- Purpose: pin an upright 35 x 35 mm steel tube to the side of a frame rail, so that it can be moved along the rail. The tube holds a leg on which a clamp is set down.
- Datum is the tube's axis. The pins are 40 mm in front of it and 40 mm behind, with one part at each.
- The rail is 30 mm wide, with 10.2 mm holes every 20 mm. Its face is 0.5 mm from the tube's near face.
- Pins are 9.95 mm thick and hold 38 mm between head and clip, rail included.
- Load: 1.36 kN along the tube. One pin may take it all.
- Both pins must go in by hand after the tube has been welded up.
- Four per clamp make 600 a year. They stand in rain and sand.

Each ear is a flat tab welded to the tube's side, flush with the face next to the rail. The pin's length leaves 7.5 mm for it, so I use 6.35 mm S355 plate. It is laser cut and needs no machining.

From the tube's side to the pin is 22.5 mm. If one pin takes 1.36 kN, the weld sees 31 Nm. The tab is 32 mm high, so 6.35 x 32² / 6 = 1,084 mm³ and the stress is 28 MPa. Pressure in the hole is about 21 MPa.

The hole is 11 mm for a 9.95 mm pin. That millimetre takes up what welding does to the 80 mm between the two pins, so both still go in by hand. 8.5 mm of plate remain outside the hole. The two outer corners are rounded to 12 mm, and the whole is powder coated after welding.

The part in build123d (millimetres):

```python
"""Bridge ear. Origin in the middle of the pin's hole, halfway through the plate; x points to the tube, whose axis is at x = 40 and runs along y."""

from build123d import *

T6 = 6.35
SQUARE_35 = (35, 35, 2, 4)
CLEAR_10 = 11
HOLE_PITCH = 20
BRIDGE_PINS = 2 * HOLE_PITCH  # to either side of the legs


def outline(*corners):
    """A plate's outline through (x, y) or (x, y, corner radius)."""
    face = Face(Wire.make_polygon([c[:2] for c in corners]))
    for x, y, *radius in corners:
        if radius:
            face = face.fillet_2d(radius[0], [face.vertices().sort_by_distance((x, y, 0))[0]])
    return face if face.normal_at().Z > 0 else -face


def pierce(diameter, *centres):
    """Cuts round holes in the open sketch."""
    with Locations(*centres):
        Circle(diameter / 2, mode=Mode.SUBTRACT)


reach = BRIDGE_PINS - SQUARE_35[0] / 2
with BuildPart() as ear:
    with BuildSketch():
        add(outline((-14, -16, 12), (reach, -16), (reach, 16), (-14, 16, 12)))
        pierce(CLEAR_10, (0, 0))
    extrude(amount=T6 / 2, both=True)

result = ear.part
```
